The lower lens of a delivery vehicle's right tail lamp covers an LED strip on the body's rounded rear corner. Datum: its upper end and its centre line.

- The body's corner has a radius of 125 mm, about an upright axis.
- The strip is 12 mm wide and stands 3 mm proud of the body. It runs up behind the lens and on past its upper end.
- A second lens follows above, across a 1 mm sealed joint, so the upper end is square.
- The styling ends the lamp in a point at the bottom, on the side toward the vehicle's middle, about 300 mm down. A cross line is to show 149 mm down.
- Two M3 screws come square through the body from inside, 70 and 207 mm down, 5.5 degrees to either side of the centre line, the upper one on the side away from the vehicle's middle. They enter by 6.2 mm.
- Rain, sun, car-wash brushes.
- 100 a year.

The lens has one section over its whole length, so it can be cut from an extruded acrylic profile. A hundred a year is about 30 m, which needs only a simple die. Acrylic keeps its clarity in the sun.

The profile is 44 mm wide and 12 mm high at the crown. Its back follows the 125 mm corner and has a channel, 14 mm wide and 3.5 mm deep, that clears the strip and leaves room for sealant.

The upper end is cut square, the lower one mitred at 45 degrees. Milling rounds the point to 3 mm, so it doesn't chip, and sweeps the other corner with a 55 mm radius. The finished lens is about 295 mm long. The cross line is a milled groove, 2.5 mm wide and 6 mm deep.

The M3 threads are 7 mm deep for the screws' 6.2, with the core drilled to 8.5. That still leaves over 2 mm of acrylic under the outer face.

CAD program (CadQuery, mm):

```python
"""Signal lens right.

z runs up: the square upper end is z = 277, and the mitre crosses the centre line at z = 0.
y points out of the body, and +x toward the vehicle's middle.
"""

import cadquery as cq

CORNER_R = 125
TAIL_Z, TAIL_SEAM = (562, 860, 1230), 710

PITCH = {3: 0.5, 4: 0.7, 5: 0.8, 6: 1, 8: 1.25, 10: 1.5, 12: 1.75, 16: 2, 25: 1.5}

TAIL_CLEAR = TAIL_Z[1] - TAIL_Z[0] - 21
LENS_SCREW_END = 70
LENS_SCREW_ANGLE = 5.5
LENS_THREAD_L = 7
TAIL_SECTION = [(-22, -1.8), (-14, -0.6), (-7, 0), (-7, 3.5), (7, 3.5), (7, 0), (14, -0.6), (22, -1.8), (21, 5), (16, 10), (8, 12), (-8, 12), (-16, 10), (-21, 5)]
TAIL_HALF, TAIL_SWEEP, TAIL_TIP = 22.5, 55, 3  # half the width of the lens's outline; radii at the heel and the tip of a pointed end


def tail_outline(length):
    """A lens seen from behind, square at the top and swept to a point at the bottom."""
    return (
        cq.Workplane("XZ", origin=(0, 15, 0))
        .polyline([(-TAIL_HALF, TAIL_HALF), (TAIL_HALF, -TAIL_HALF), (TAIL_HALF, length), (-TAIL_HALF, length)])
        .close()
        .extrude(20)
        .edges(cq.selectors.NearestToPointSelector((-TAIL_HALF, 5, TAIL_HALF)))
        .fillet(TAIL_SWEEP)
        .edges("|Y")
        .edges("<Z")
        .fillet(TAIL_TIP)
    )


def screw_hole(side, z):
    """A blind threaded hole with its tapping drill, square to the body's corner."""
    thread = cq.Workplane("XZ", origin=(0, 0, z)).circle(3 / 2).extrude(LENS_THREAD_L, both=True)
    drill = (
        cq.Workplane("XZ", origin=(0, 0, z))
        .circle((3 - PITCH[3]) / 2)
        .extrude(LENS_THREAD_L + 3 * PITCH[3], both=True)
    )
    return thread.union(drill).rotate((0, -CORNER_R, 0), (0, -CORNER_R, 1), side * LENS_SCREW_ANGLE)


def tail_lens(length):
    """A length of the tail lamp's profile."""
    return (
        cq.Workplane("XY", origin=(0, 0, -30))
        .polyline(TAIL_SECTION)
        .close()
        .extrude(length + 60)
        .intersect(tail_outline(length))
        .cut(screw_hole(-1, LENS_SCREW_END))
        .cut(screw_hole(1, length - LENS_SCREW_END))
    )


LENS_SEAM, LENS_SEAM_Z = (2.5, 6), TAIL_SEAM - TAIL_Z[0] - 20  # width, floor

width, floor = LENS_SEAM
seam = cq.Workplane("XY", origin=(0, floor, LENS_SEAM_Z)).box(50, 15 - floor, width, centered=(True, False, True))

result = tail_lens(TAIL_CLEAR).cut(seam)
```
